We need the insulating body of a 10 kV voltage transformer, 400 a year. It holds the core and coil, carries the terminals and stands on a steel tray in a cabinet where condensation occurs.

Heights are from the tray, other sizes from the middle of the foot. Four M10 bolts come up through the tray at 170 x 110 mm. The coil's axis is level, 126 mm up, and runs along the 170 mm side. The live primary is 132 mm across and 76 mm long. The earthed core round it is 174 mm long, 45 mm thick, and begins 16 mm above the tray.

Two live bars, 25 mm wide, are bolted on with M10 at 285 mm height, 75 mm either side of the middle. They need 125 mm of air between them. Three M6 terminals sit on one end: two for the secondary at 126 mm height, 34.5 mm either side of the middle, and one for earth at 70 mm height, 45 mm to one side.

The primary must withstand 42 kV to earth for a minute.

Primary, core and terminals have to be held and insulated in one piece, so I cast epoxy round them under vacuum. Air left beside the winding would discharge and eat the resin.

The block is 220 x 160 x 206 mm. That leaves 14 mm of resin over the primary at the top and the sides: 42/14 = 3 kV/mm in the test, if damp earths the surface. The resin is thinnest below: the core's lower leg, 32 mm high, ends 12 mm under the primary, so the resin there bears 42/12 = 3.5 kV/mm. Sound cast epoxy stands over 10. Inside the coil the earthed screen lies only 5 mm from the primary; there the wound barrier, not this resin, bears 42/5 = 8.4 kV/mm. The coil is round, so the long top edges can take a 50 mm radius and still cover it by 26 mm.

Two horns lift the live terminals 79 mm above the block. At 150 mm pitch the 25 mm bars keep 125 mm of air. Each horn has four sheds, 12 mm deep, which nearly double the surface path that a damp film must bridge. The mould parts through both horns' axes, so the sheds come free.

Brass inserts are cast in for all threads, M10 at the feet and horns and M6 on the end, since threads cut in resin would chip.

CAD program (CadQuery, mm):

```python
"""VT body."""

from math import cos, radians, sin
import cadquery as cq

INSERTS = {6: (9, 14), 10: (18, 24)}  # thread: outside, length
LEAD_D = 2
VT_BODY = (220, 160, 206)
VT_H = 285
VT_HORNS = (-75, 75)
VT_FEET = [(x, y) for x in (-85, 85) for y in (-55, 55)]
VT_WINDOW, VT_LEG, VT_COIL_Z, VT_TAPS = (110, 62), (32, 45), 126, (-34.5, 34.5)  # the leg carries 1.2 T, and leaves the resin 2 at its corners
VT_LAYERS = {"VT former": (60, 64, 92), "VT secondary": (64, 74, 92), "VT screen": (74, 75, 92), "VT barrier": (75, 85, 92), "VT primary": (85, 132, 76)}  # bore, outside, length
VT_BAND, VT_EARTH = (16, 0.5), (-45, 70)
VT_TAB, VT_TAB_L, VT_TAB_LAP = (214, 226), 12, 8  # on the screen, for its earth lead, in degrees from +Y toward +Z


def polar(radius, angle, about=(0, 0)):
    return (about[0] + radius * cos(radians(angle)), about[1] + radius * sin(radians(angle)))


def sheds(root, tip, span, count):
    """Corners of a row of sheds."""
    pitch, corners = (span[1] - span[0]) / count, []
    for k in range(count):
        z = span[0] + k * pitch
        corners += [(radius, z + part * pitch) for radius, part in ((root, 0.18), (tip, 0.34), (tip, 0.66), (root, 0.82))]
    return corners


def core_block(grown, radius, wide):
    """The core's window grown on all sides, with rounded corners."""
    (w, h), leg = VT_WINDOW, VT_LEG[0]
    return (
        cq.Workplane("XZ", origin=(0, wide / 2, VT_COIL_Z - (h + leg) / 2))
        .rect(w + 2 * grown, h + 2 * grown)
        .extrude(wide)
        .edges("|Y")
        .fillet(radius)
    )


def make_lead(points, radius):
    """A round wire through points, with rounded bends."""
    points = [cq.Vector(*point) for point in points]
    path = cq.Wire.makePolygon(points).fillet(radius)
    start = cq.Plane(origin=points[0], normal=points[1] - points[0])
    return cq.Workplane(start).circle(LEAD_D / 2).sweep(path)


VT_COIL_L = VT_LAYERS["VT former"][2]
VT_LEAD_L = (VT_BODY[0] - VT_COIL_L) / 2 - INSERTS[6][1]
EARTH_LEAD_R, EARTH_LEAD_OFF = 4, 0.95  # its bends, and its middle from what it is pressed on and soldered to
EARTH_LEAD_X = VT_WINDOW[0] / 2 + VT_LEG[0] + VT_BAND[1] + EARTH_LEAD_OFF
ON_TAB = polar(VT_LAYERS["VT screen"][0] / 2 - EARTH_LEAD_OFF, sum(VT_TAB) / 2, (0, VT_COIL_Z))
EARTH_INSERT_X, CORE_LEAD_Z = VT_BODY[0] / 2 - INSERTS[6][1], VT_EARTH[1] - 3
EARTH_LEAD = [(VT_COIL_L / 2 + VT_TAB_L - VT_TAB_LAP, *ON_TAB), (EARTH_LEAD_X, *ON_TAB), (EARTH_LEAD_X, *VT_EARTH), (EARTH_INSERT_X, *VT_EARTH)]
CORE_LEAD = [(EARTH_LEAD_X, VT_BAND[0] / 2, CORE_LEAD_Z), (EARTH_LEAD_X, VT_EARTH[0], CORE_LEAD_Z), (EARTH_INSERT_X, VT_EARTH[0], CORE_LEAD_Z)]

PRIMARY_LEAD_Z, PRIMARY_LEAD_R = VT_COIL_Z + VT_LAYERS["VT primary"][1] / 2 - 6, 15
PRIMARY_LEAD = [(VT_LAYERS["VT primary"][2] / 2, 0, PRIMARY_LEAD_Z), (VT_HORNS[1], 0, PRIMARY_LEAD_Z), (VT_HORNS[1], 0, VT_H - INSERTS[10][1])]


w, d, high = VT_BODY

# Horn, with rounded sheds
horn_profile = (
    cq.Sketch()
    .polygon([(0, high - 30), (21, high - 30), *sheds(21, 33, (high + 2, VT_H - 5), 4), (21, VT_H), (0, VT_H), (0, high - 30)])
    .vertices(cq.selectors.BoxSelector((20, high, -1), (34, VT_H - 5, 1)))
    .fillet(1.5)
    .reset()
    .vertices(cq.selectors.NearestToPointSelector((21, VT_H, 0)))
    .fillet(3)
    .reset()
)
horn = cq.Workplane("XZ").placeSketch(horn_profile).revolve(360, (0, 0, 0), (0, 1, 0))

# Resin block and horns
body = cq.Workplane("XY").box(w, d, high, centered=(True, True, False)).edges("|X and >Z").fillet(50)
for x in VT_HORNS:
    body = body.union(horn.translate((x, 0, 0)))

# Wound core and its band
leg, (band_w, band_t) = VT_LEG[0], VT_BAND
core = (
    core_block(leg, leg + 4, VT_LEG[1])
    .union(core_block(leg + band_t, leg + band_t + 4, band_w))
    .cut(core_block(0, 4, VT_LEG[1]))
)
body = body.cut(core)

# Windings
for bore, outside, length in VT_LAYERS.values():
    layer = (
        cq.Workplane("YZ", origin=(-length / 2, 0, VT_COIL_Z))
        .circle(outside / 2)
        .circle(bore / 2)
        .extrude(length)
    )
    body = body.cut(layer)

# Screen's tab
bore, outside, length = VT_LAYERS["VT screen"]
middle = sum(VT_TAB) / 2
tab = (
    cq.Workplane("YZ", origin=(length / 2, 0, VT_COIL_Z))
    .moveTo(*polar(bore / 2, VT_TAB[0]))
    .threePointArc(polar(bore / 2, middle), polar(bore / 2, VT_TAB[1]))
    .lineTo(*polar(outside / 2, VT_TAB[1]))
    .threePointArc(polar(outside / 2, middle), polar(outside / 2, VT_TAB[0]))
    .close()
    .extrude(VT_TAB_L)
)
body = body.cut(tab)

# Earth leads
body = body.cut(make_lead(EARTH_LEAD, EARTH_LEAD_R)).cut(make_lead(CORE_LEAD, EARTH_LEAD_R))

# Insert seats, and room for the secondary leads
side = cq.Workplane("YZ", origin=(w / 2, 0, 0))
taps = [(y, VT_COIL_Z) for y in VT_TAPS]
outside, length = INSERTS[6]
body = body.cut(side.pushPoints([VT_EARTH, *taps]).circle(outside / 2).extrude(-length))
body = body.cut(
    cq.Workplane("YZ", origin=(w / 2, 0, 0))
    .pushPoints(taps)
    .circle(LEAD_D / 2)
    .extrude(-(length + VT_LEAD_L + 3))
)

outside, length = INSERTS[10]
body = body.cut(cq.Workplane("XY").pushPoints(VT_FEET).circle(outside / 2).extrude(length))
body = body.cut(
    cq.Workplane("XY", origin=(0, 0, VT_H))
    .pushPoints([(x, 0) for x in VT_HORNS])
    .circle(outside / 2)
    .extrude(-length)
)

# Primary leads
primary_lead = make_lead(PRIMARY_LEAD, PRIMARY_LEAD_R)
body = body.cut(primary_lead).cut(primary_lead.rotate((0, 0, 0), (0, 0, 1), 180))

result = body
```
